Please design the end closure for a 6 mm air cylinder at up to 0.7 MPa. Depths run inward from the housing's end face, with which it sits flush.

The housing offers an M8 x 0.5 thread 3.05 deep (core 7.5, drilled to 3.85), then a 30 degree lead-in to a 7 mm bore, which runs from 4.3 down to a step at 7.1, where the hole narrows to 6.4. A 1 mm air drilling enters the side of the 7 mm bore at depth 6.0. That air has to reach the cylinder wherever the thread happens to stop, even with the 5.85 mm piston lying against the closure. The piston also uses it as its end stop, at 0.25 mJ a blow.

Customers may instead feed air through an M3 x 0.5 port in the middle of the outer face; otherwise an M3 x 3 set screw with thread sealant blanks it. Fitters use a pin spanner with 1 mm pins, 5.2 apart. Unlubricated air, 0 to 60 °C, 6,000 a year.

Everything except the slot and the spanner holes is round, so this is a turned part: aluminium 6061-T6, nickel plated. It is 7.1 long and seats on the step, which fixes where the piston stops.

Air at 0.7 MPa on the 7 mm bore pushes with 27 N; a 2.3 mm length of thread holds that easily. Behind it a 6.9 mm land carries a 5.5 x 0.8 nitrile O-ring in a groove 5.75 across, squeezed about 20 per cent. In its groove the ring measures 7.3, so it passes the 7.5 thread core without being cut.

The side air arrives in a ring groove, 0.9 wide and centred at 6.05, so the angle of the cover does not matter. A slot 1 wide and 1.5 deep across the inner face joins that groove to the centre port and lets air in under a piston that lies on the face. The centre is tapped M3 for 4.3 mm, enough to sink the set screw.

The spanner holes are 1.1 mm across, because 1 mm would leave the 1 mm pins no play, and the plating closes the holes a little more. 0.55 mm of wall remains to the M3 thread.

The model, in OpenSCAD:

```openscad
// Cover. Its outer face lies at z = 0.

$fn = 96;
eps = 0.01;

M3 = [3, 0.5];
M8_FINE = [8, 0.5];
DRILL_POINT = 140;
EDGE_BREAK = 0.2;
COVER_L = 7.1;
// for 1 mm pins, with room for the plating
SPANNER_D = 1.1;
SPANNER_SPACING = 5.2;
SPANNER_DEPTH = 1.3;
COVER_FACE_D = 7.4;
// four turns carry 0.7 MPa and the 0.3 N m that puts 70 MPa on the seat
COVER_THREAD_L = 2.3;
COVER_LAND_D = 6.9;
COVER_SEAL_AT = 4.7;
COVER_GROOVE_D = 5.75;
COVER_GROOVE_W = 1.1;
// takes the side port's air however the cover is clocked
AIR_GROOVE_AT = 6.05;
AIR_GROOVE_D = 5.6;
AIR_GROOVE_W = 0.9;
// lets air under a piston that lies on the cover
AIR_SLOT_W = 1;
AIR_SLOT_DEPTH = 1.5;
COVER_MOUTH_D = 3.6;
PLUG_TAP_DEPTH = 4.3;

// Diameter of the tap drill.
function core_d(thread) = thread[0] - thread[1];

// Height of a drill's point.
function point_h(d) = d / 2 / tan(DRILL_POINT / 2);

// Diameter of the chamfer at a tapped hole.
function mouth_d(thread) = thread[0] + thread[1] / 2;

r = M8_FINE[0] / 2;
land_r = COVER_LAND_D / 2;
core_r = core_d(M3) / 2;
port_r = M3[0] / 2;
mouth_r = mouth_d(M3) / 2;

// The room of a blind drilled hole, down from z = 0.
module drilling(d, depth) {
    rotate_extrude()
        polygon([[0, eps], [d / 2, eps], [d / 2, -depth], [0, -depth - point_h(d)]]);
}

// The room of a groove around the cover, d across its floor.
module groove(at, d, w) {
    translate([0, 0, -at])
        difference() {
            cylinder(r = r + 1, h = w, center = true);
            cylinder(d = d, h = w + 2 * eps, center = true);
        }
}

module blank() {
    rotate_extrude()
        polygon([
            [mouth_r, 0],
            [COVER_FACE_D / 2, 0],
            [r, COVER_FACE_D / 2 - r],
            [r, -COVER_THREAD_L],
            [land_r, land_r - r - COVER_THREAD_L],
            [land_r, EDGE_BREAK / 2 - COVER_L],
            [land_r - EDGE_BREAK / 2, -COVER_L],
            [COVER_MOUTH_D / 2, -COVER_L],
            [core_r, COVER_MOUTH_D / 2 - core_r - COVER_L],
            [core_r, -PLUG_TAP_DEPTH],
            [port_r, -PLUG_TAP_DEPTH],
            [port_r, port_r - mouth_r]
        ]);
}

module cover() {
    difference() {
        blank();

        // seal groove and air groove
        groove(COVER_SEAL_AT, COVER_GROOVE_D, COVER_GROOVE_W);
        groove(AIR_GROOVE_AT, AIR_GROOVE_D, AIR_GROOVE_W);

        // slot across the inner face, which joins the air groove, the end port and the cylinder
        translate([0, 0, -COVER_L])
            cube([2 * r, AIR_SLOT_W, 2 * AIR_SLOT_DEPTH], center = true);

        // pin spanner holes
        for (side = [-1, 1])
            translate([side * SPANNER_SPACING / 2, 0, 0])
                drilling(SPANNER_D, SPANNER_DEPTH);
    }
}

cover();
```
